A saw's riving knife, 2 mm thick, is gripped between two equal plates. This is that plate; with two per saw, 3,000 are needed a year. Positions are from the blade's centre, y to the rear and z up.

- Two M8 bolts pass through at y = 132, z = −27 and −2, tightened to 15 Nm. Their washers are 14.8 mm across.
- One of the plates rests on the ends of four M5 set screws, at y = 123.5 and 140.5, z = −33 and 4. These move the knife up to 2 mm sideways and can tip it into line with the blade.
- The other plate lies under the bolts' washers.
- The knife covers y = 110 to 153 at this height.
- The teeth sweep a 100 mm radius, and the table's insert is 37 mm above the centre.
- Sawdust and damp air reach the plate.

Each bolt pulls with about 15 / (0.2 × 0.008) = 9.4 kN, and on one side only four screw ends answer it. The plate must stay flat between them, or the knife is no longer held true. I make it 4 mm mild steel S235. The screws stand only 8.5 mm to either side of the bolts' line, so the span is short. I estimate that it yields at about 20 Nm a bolt, which should be tested.

It measures 40 × 51 mm. That covers all four screws with at least 4.5 mm to the edge, and stays within the knife's width and clear of the teeth. The bolt holes are 9 mm, so the plate can tip with the screws without binding on the M8 bolts.

Both sides of the knife use the same flat piece, so there is one part to cut. Laser cutting gives outline and holes in one pass, and zinc plating keeps rust off.

The model, in FreeCAD:

```python
"""Knife clamp."""

import FreeCAD as App
import Part
from FreeCAD import Vector

PLATE_T = 4
KNIFE_BOLTS = [(132, -27), (132, -2)]

clamp = Part.makeBox(PLATE_T, 152 - 112, 11 + 40, Vector(0, 112, -40))
corner_edges = [e for e in clamp.Edges if e.BoundBox.XLength > PLATE_T / 2]
clamp = clamp.makeFillet(4, corner_edges)

bolt_holes = [
    Part.makeCylinder(9 / 2, PLATE_T + 2, Vector(-1, y, z), Vector(1, 0, 0))
    for y, z in KNIFE_BOLTS
]

result = clamp.cut(bolt_holes)
Part.show(result)
```
